- This gear passes motion from a motor pinion to the next gear in a robot vacuum's wheel and brush drives, slowing it 4:1 on each side.
- Heights are from the motor's mounting face.
- It turns on a fixed 2.0 mm steel pin between two boss faces, at 3.0 and 11.9 mm.
- Input: acetal pinion, 12 teeth, module 0.5, 20 degrees, shift +0.35, from 2.3 to 7.0 mm, 15 mm away.
- Output: acetal gear, 48 teeth, module 0.5, shift -0.35, from 7.4 to 10.9 mm, also 15 mm away, floating 0.2 mm either way.
- Torque up to 24 mN m, both ways; up to 1,800 rpm; greased and closed in.
- 240,000 a year.

Two 4:1 steps on one pin call for a cluster: a 48-tooth wheel and a 12-tooth pinion in one moulding. Both neighbours are acetal, so this one is PA6, because unlike plastics wear each other less.

The wheel has shift -0.35 and the pinion +0.35, which keeps both centre distances at 15 mm and the small teeth free of undercut. The wheel's face is 3.5 mm wide, from 3.2 to 6.7 mm. The pinion follows up to 11.7 mm and covers the output gear wherever it floats. That leaves 0.2 mm of end play at each boss.

The pinion's teeth carry 24/3 = 8 N. The wheel is thinned to a 1.6 mm web inside a 1.5 mm rim, so these two shrink evenly. The hub is thicker, (7.5 - 2.2)/2 = 2.65 mm round the bore, because it has to reach under the pinion's teeth, and it shrinks more. The bore is 2.2 mm, free on the pin: even 2% of shrinkage takes only 0.04 mm of its 0.2 mm play.

CAD program (CadQuery, mm):

```python
"""First gear."""

import math
import cadquery as cq

THIN = 1.6
LEAD_IN = 0.3
FINE = 0.5
PINION = 12
WHEEL = 48
SHIFT = 0.35
BACKLASH = 0.05
FACE = 3.5
GEAR_BORE = 2.2
FIRST_AT = (3.2, 11.7)


def polar(r, bearing):
    return r * math.cos(math.radians(bearing)), r * math.sin(math.radians(bearing))


def teeth(z, module, count, shift, turn=0.0):
    """Involute teeth of 20 degrees; turn is the bearing of one of them."""
    angle, pitch = math.radians(20), module * count / 2
    base, root, tip = pitch * math.cos(angle), pitch - module * (1.25 - shift), pitch + module * (1 + shift)
    foot = base if base - root > 0.2 else root
    middle = 0.6 * foot + 0.4 * tip

    def involute(r):
        a = math.acos(min(base / r, 1))
        return math.tan(a) - a

    def half(r):
        thickness = module * (math.pi / 2 + 2 * shift * math.tan(angle)) - BACKLASH
        return math.degrees(thickness / (2 * pitch) + involute(pitch) - involute(r))

    def at(r, side, k):
        return polar(r, turn + 360 * k / count + side * half(r))

    outline = cq.Workplane("XY", origin=(0, 0, z)).moveTo(*at(root, -1, 0))
    for k in range(count):
        if k > 0:
            outline = outline.lineTo(*at(root, -1, k))
        if foot > root:
            outline = outline.lineTo(*at(foot, -1, k))
        outline = (
            outline.threePointArc(at(middle, -1, k), at(tip, -1, k))
            .lineTo(*at(tip, 1, k))
            .threePointArc(at(middle, 1, k), at(foot, 1, k))
        )
        if foot > root:
            outline = outline.lineTo(*at(root, 1, k))
    return outline.close()


def gear_wheel(module, count, z0, z1, hub, turn=0.0):
    """A toothed rim on a web, with a gap between teeth at the bearing turn."""
    rim = module * count - 2 * module * (1.25 + SHIFT) - 3
    depth = (z1 - z0 - THIN) / 2
    wheel = teeth(z0, module, count, -SHIFT, turn + 180 / count).extrude(z1 - z0)
    for z in (z0, z1 - depth):
        wheel = wheel.cut(cq.Workplane("XY", origin=(0, 0, z)).circle(rim / 2).circle(hub / 2).extrude(depth))
    return wheel


def bore(d, mouth, end):
    """A round hole with a lead-in at its mouth."""
    return (
        cq.Workplane("XZ")
        .polyline([(0, mouth), (d / 2 + LEAD_IN, mouth), (d / 2, mouth + LEAD_IN), (d / 2, end), (0, end)])
        .close()
        .revolve(360, (0, 0, 0), (0, 1, 0))
    )


z0, z1 = FIRST_AT

result = (
    gear_wheel(FINE, WHEEL, z0, z0 + FACE, FINE * (PINION + 3))
    .union(teeth(z0 + FACE, FINE, PINION, SHIFT).extrude(z1 - z0 - FACE))
    .cut(bore(GEAR_BORE, z0, z1))
)
```
